- Closes the top of a high-vacuum valve round its moving rod. A metal bellows hangs from it and keeps room air out of the vacuum.
- Datum: the floor of a recess in the body's top flange, 243.4 mm across and 6 mm deep. The flange's bore is 226 mm. An O-ring, 231 x 3.55 mm, lies in a 2.7 mm deep groove in that floor and seals against this part.
- Bellows: 90 mm outside, 60 mm inside, edge-welded from 0.2 mm sheet. Its upper end is 3 mm below the datum.
- A flat lid is screwed down from above. It must press on this part before it meets the flange.
- A bush of 31.5 mm hangs 8.5 mm below the lid, round the rod. Air must flow past it into the bellows.
- Load: 0.101 MPa from above.
- Baked at up to 120 °C. 120 a year.

Welding 0.2 mm sheet to a thick plate would burn the sheet before the plate melts. The plate therefore ends in a thin lip, 0.8 mm thick and 3 mm wide, with a groove behind it that holds back the heat. The lip has the bellows' outside diameter of 90 mm.

The rim is 7 mm thick in a 6 mm recess, so it stands 1 mm proud. The lid's whole force goes through the plate and presses it flat on the floor, which squeezes the O-ring by (3.55 - 2.7)/3.55 = 24%.

Taken as a plate resting on the 226 mm bore, with the stress doubled for its hole, it sees at most 2 x 1.24 x 0.101 x 113² / 7² = 65 MPa. 304 yields at about 200.

The 36 mm hole leaves 2.25 mm round the bush for air. The plate is turned from 304, which welds to the bellows and needs no coating in the vacuum.

CAD program (FreeCAD, mm):

```python
"""Bellows plate."""

import FreeCAD as App
import Part
from FreeCAD import Vector

BELLOWS_PLATE_OUTSIDE = 243
BELLOWS_PLATE_BORE = 36
BELLOWS_PLATE_LENGTH = 7
WELD_LIP_H = 3
WELD_LIP_W = 3
WELD_LIP_T = 0.8
STEM_BELLOWS_OUTSIDE = 90


def weld_lip(outside):
    """The thin collar that a bellows' last ply is welded to, below z = 0."""
    r = outside / 2
    neck = Part.makeCylinder(r - WELD_LIP_W, WELD_LIP_H - WELD_LIP_T, Vector(0, 0, WELD_LIP_T - WELD_LIP_H))
    lip = Part.makeCylinder(r, WELD_LIP_T, Vector(0, 0, -WELD_LIP_H))
    return neck.fuse(lip)


r, bore, top = BELLOWS_PLATE_OUTSIDE / 2, BELLOWS_PLATE_BORE / 2, BELLOWS_PLATE_LENGTH
piece = Part.makeCylinder(r, top).fuse(weld_lip(STEM_BELLOWS_OUTSIDE))
piece = piece.cut(Part.makeCylinder(bore, top + WELD_LIP_H + 2, Vector(0, 0, -WELD_LIP_H - 1)))

result = piece.removeSplitter()
Part.show(result)
```
